This is the base of a bench evaporator, 1,000 a year. Keep it under 0.7 kg. Positions in mm: across from centre, forward from the case's rear plane; heights from the floor's upper face.

M4 fixings in the floor:
- cover (±102, 30), (±102, 200)
- console (±60, 242)
- power supply (−87, 203), (−21, 203)
- relay (36.2, 203), (83.8, 203)
- heated bay (±46, 89), (±46, 159)
- earth (38, 58)
- column socket (0, 44.5), (±15.2, 18.3)

An 18 mm rack at (0, 27) dips 3.5 mm below the floor's upper face. Feet, 20 mm across, stand at (±85, 25) and (±85, 250).

The back takes a mains inlet, cutout 27.5 × 31.5, 65 across and 42 up, and passes an M6 thumb screw at centre, 62.5 up. The cover is 224 wide inside, with the underside of its top 84 up.

The column brings 40 N, 97 mm forward of its axis. Expect solvent splashes. Touchable metal must be earthed.

One sheet can carry everything: a floor for the column, bay and electrics, and a rear wall for the inlet. It is laser-cut from 2.5 mm aluminium 5052-H32 and bent once.

The column's moment is 40 × 97 = 3,880 N mm, so the floor needs thickness under the socket. At about 0.19 L the part weighs 0.19 × 2.7 = 0.5 kg. Steel of that thickness would weigh 1.5 kg, over the limit.

- The floor is 220 mm wide and ends 275 mm forward, 15 mm past the front feet.
- The rear wall is 83.6 mm high, 0.4 mm below the underside of the cover's top.
- A 20 mm hole lets the 18 mm rack dip through the floor with 1 mm all round.
- The nearest floor holes end 10 mm from the bend, so bending does not pull them oval.
- Seven 4 mm holes take self-clinching studs; eleven of 4.5 mm pass screws from below.

Powder coat protects it from splashes. The earth points are masked to keep bare contact.

The model, in OpenSCAD:

```openscad
// Chassis.

$fn = 96;
eps = 0.01;

HEIGHT = 85;
FOOT_H = 6;
COVER_T = 1;
CHASSIS_T = 2.5;  // aluminium, thick enough to carry the column
CHASSIS_R = 2.5;
FLOOR = FOOT_H + CHASSIS_T;
CHASSIS_W = 220;
CHASSIS_L = 275;
REAR_Y = -1;
REAR_H = HEIGHT - COVER_T - 0.4;
COVER_SCREWS = [for (x = [-102, 102], y = [-30, -200]) [x, y]];
CONSOLE_STUDS = [for (x = [-60, 60]) [x, -242]];
CLEAR_M4 = 4.5;
BAY_Y = -124;
SPACERS = [for (x = [-46, 46], y = [-35, 35]) [x, y]];
INLET_AT = [65, 42];
INLET_HOLE = [27.5, 31.5];  // IEC 60320 C14
SUPPLY_AT = [-54, -203];
SUPPLY_EARS = 33;
RELAY_AT = [60, -203];
RELAY_EARS = 23.8;
EARTH_AT = [38, -58];
UNIT_STUDS = [
    for (unit = [[SUPPLY_AT, SUPPLY_EARS], [RELAY_AT, RELAY_EARS]], s = [-1, 1])
        unit[0] + [s * unit[1], 0]
];
COLUMN_Y = -27;
CLAMP_Z = 71;
CLAMP_HOLE = 8;
RACK_HOLE = 20;
SOCKET_SCREWS = [for (a = [0, 120, 240]) [17.5 * sin(a), -17.5 * cos(a)]];
FLOOR_STUDS = concat(CONSOLE_STUDS, UNIT_STUDS, [EARTH_AT]);
FLOOR_SCREWS = concat(
    COVER_SCREWS,
    [for (p = SPACERS) p + [0, BAY_Y]],
    [for (p = SOCKET_SCREWS) p + [0, COLUMN_Y]]
);

wall = REAR_Y - CHASSIS_T;
BEND_STEPS = 24;

// Quarter circle about the centre of the bend, from the floor up to the wall
function bend(r) = [
    for (i = [0 : BEND_STEPS])
        let (a = -90 + 90 * i / BEND_STEPS)
        [wall - CHASSIS_R + r * cos(a), CHASSIS_R + r * sin(a)]
];

function reversed(points) = [for (i = [len(points) - 1 : -1 : 0]) points[i]];

module side() {
    polygon(concat(
        [[-CHASSIS_L, -CHASSIS_T]],
        bend(CHASSIS_R + CHASSIS_T),
        [[REAR_Y, REAR_H], [wall, REAR_H]],
        reversed(bend(CHASSIS_R)),
        [[-CHASSIS_L, 0]]
    ));
}

module floor_hole(at, r) {
    translate([at[0], at[1], -CHASSIS_T - eps])
        cylinder(r = r, h = CHASSIS_T + 2 * eps);
}

module rear_holes() {
    translate(INLET_AT)
        offset(r = 1)
            square(INLET_HOLE - [2, 2], center = true);
    translate([0, CLAMP_Z - FLOOR])
        circle(d = CLAMP_HOLE);
}

module chassis() {
    difference() {
        rotate([90, 0, 90])
            linear_extrude(height = CHASSIS_W, center = true)
                side();
        for (p = FLOOR_STUDS)
            floor_hole(p, 2);
        for (p = FLOOR_SCREWS)
            floor_hole(p, CLEAR_M4 / 2);
        floor_hole([0, COLUMN_Y], RACK_HOLE / 2);
        rotate([90, 0, 0])
            linear_extrude(height = 5)
                rear_holes();
    }
}

chassis();
```
